- Finger grip on the front edge of a centrifuge's lid, for lifting it with one hand.
- Datum: midway between the two fixing holes in the lid, at the height of the case's brow in front of the lid.
- Lid: its top lies within 1 mm above the datum and ends 11 mm ahead of it. This edge is bowed: seen from the front, 25 mm to the left it lies 13 mm ahead, 25 mm to the right 8 mm. It leans 22 degrees forward going up, 1 mm clear of the case. Two bores, 7 mm left and right, are 7.2 mm wide at their seats, 4.5 mm below the datum. Each seat is 2 mm thick with a 3.8 mm hole, reached from inside the lid.
- Case: the brow is level to 17 mm ahead, then rounds into a panel that falls at 51 degrees.
- The lid dips when pressed shut: ahead of its edge, keep 4 mm above the brow.
- Load: 50 N upward, 21.5 mm ahead of the datum, with the lid locked.
- Wiped with 70% ethanol. The mould opens in one straight line.
- 2,000 a year.

Fingers need room under the grip, but the lid's edge lies almost level with the case. The tab is therefore a domed hood on the lid with a tongue 32 mm wide, which reaches about 15 mm past the edge. Below its lip the panel falls away and leaves some 15 mm for the fingers.

Ahead of the lid's edge the tab ends 5 mm above the brow. Its right foot rises all but plumb from the edge. If it carried on the edge's lean, it would reach 5 x tan 22 = 2 mm ahead and hang over the brow from 3 mm up, 1 mm short of the 4 mm asked. It keeps 1 degree of lean as draft for the mould, which takes it 5 x tan 1 = 0.09 mm forward. It starts 0.1 mm behind the line of the edge, so it stays behind it, and the lid itself would meet the brow before the tab does.

It is an ABS shell 3 mm thick. The hollow widens downward, so it leaves the mould in a straight pull.

Two posts enter the lid's bores and stand on their seats, and 3.5 mm tapping screws hold them from inside, out of sight. A pull on the tongue tips the hood about its rear foot, 10 mm behind the screws: 50 x 31.5 / 10 = 158 N, or 79 N a screw. With 7.5 mm of thread in the post, the plastic shears at 79 / (3.14 x 3.5 x 7.5) = 1 MPa.

The model, in CadQuery:

```python
"""Lid tab, drawn where it sits in the centrifuge: the brief's datum is at (68.5, -146.5, 226), ahead is -y, right (seen from the front) is +x and up is +z."""

import math
import cadquery as cq

WALL = 3
RIDGE = 226
BOW_Y, BOW_R, BOW_LEAN = -162.5, 670, 22  # bowed joint between brow and lid
LID_GAP = 1
SKIRT = 195
CROWN = [(-170, 225.7), (-110, 228), (-59, 231), (0, 235.5), (35, 239), (70, 240.5), (95, 239), (112, 235.5), (135, 227)]  # y, z
TAB_AT, TAB_R, TAB_SEAT, TAB_RELIEF = (68.5, -160, 212), 29, 221.5, 5
TAB_SCREWS = [(TAB_AT[0] + x, -146.5) for x in (-7, 7)]


def tan(degrees): return math.tan(math.radians(degrees))


def ball(radius):
    return cq.Workplane(cq.Plane(origin=TAB_AT, xDir=(0, -1, 0), normal=(0, 0, 1))).sphere(radius)


def cones(bottom, top, height):
    """A cone on the seat at each screw."""
    cone = cq.Solid.makeCone(bottom, top, height)
    return (
        cq.Workplane("XY", origin=(0, 0, TAB_SEAT))
        .pushPoints(TAB_SCREWS)
        .eachpoint(lambda loc: cone.moved(loc), True)
    )


def tongue_root(a, b, r):
    """Where a fillet leaves the tongue's ellipse (as its angle) and where it meets the hood's straight front (as x)."""
    angle = 0
    for _ in range(30):
        slope = math.hypot(math.cos(angle) / a, math.sin(angle) / b)
        angle = math.asin(r / (b + r / (b * slope)))
    slope = math.hypot(math.cos(angle) / a, math.sin(angle) / b)
    return angle, math.cos(angle) * (a + r / (a * slope))


lid_body = (
    cq.Workplane("YZ")
    .spline(CROWN)
    .lineTo(CROWN[-1][0], SKIRT - 2)
    .lineTo(CROWN[0][0], SKIRT - 2)
    .close()
    .extrude(150, both=True)
)

# All that lies behind the lid's edge, taken up plumb but for 1 degree of draft.
# Cut level, the leaning bow has a smaller radius.
level_r = BOW_R * math.cos(math.radians(BOW_LEAN))
bow = (
    cq.Workplane(cq.Plane(cq.Location((0, BOW_Y, RIDGE), (1, 0, 0))))
    .center(0, level_r)
    .circle(level_r - (LID_GAP + 0.1) / math.cos(math.radians(BOW_LEAN)))
    .extrude(250, both=True)
)

x, y, z = TAB_AT

# a hood with a tongue to lift by
angle, root = tongue_root(16, 15, 5)
side, front = 16 * math.cos(angle), -15 * math.sin(angle)
outline = (
    cq.Workplane("XY", origin=(x, y + 3, RIDGE + 20))
    .moveTo(30, 0)
    .lineTo(30, 20)
    .lineTo(-30, 20)
    .lineTo(-30, 0)
    .lineTo(-root, 0)
    .tangentArcPoint((-side, front), relative=False)
    .ellipseArc(16, 15, 180 + math.degrees(angle), 360 - math.degrees(angle))
    .tangentArcPoint((root, 0), relative=False)
    .close()
    .val()
)
foot = outline.offset2D(25 * tan(2), "intersection")[0].moved(cq.Location((0, 0, -25)))
hood = cq.Workplane(obj=cq.Solid.makeLoft([outline, foot]))

tab = ball(TAB_R).intersect(hood)
tab = (
    tab.faces("%SPHERE")
    .edges()
    .filter(lambda edge: edge.Center().y < y + 4 and edge.Center().z > RIDGE - 4)
    .fillet(1.5)
)
tab = tab.cut(ball(TAB_R - WALL)).cut(lid_body)

# its feet end at the lid's edge, so that the lid can be pressed past shut
relief = (
    cq.Workplane("XY", origin=(x, y, RIDGE + TAB_RELIEF - 20))
    .box(80, 40, 20, centered=(True, True, False))
    .cut(bow)
)
tab = tab.cut(relief)

bosses = cones(3.4, 3.6, 16).combine().intersect(ball(TAB_R - 1))
tab = tab.union(bosses).cut(cones(1.45, 1.3, 11.5))

result = tab
```
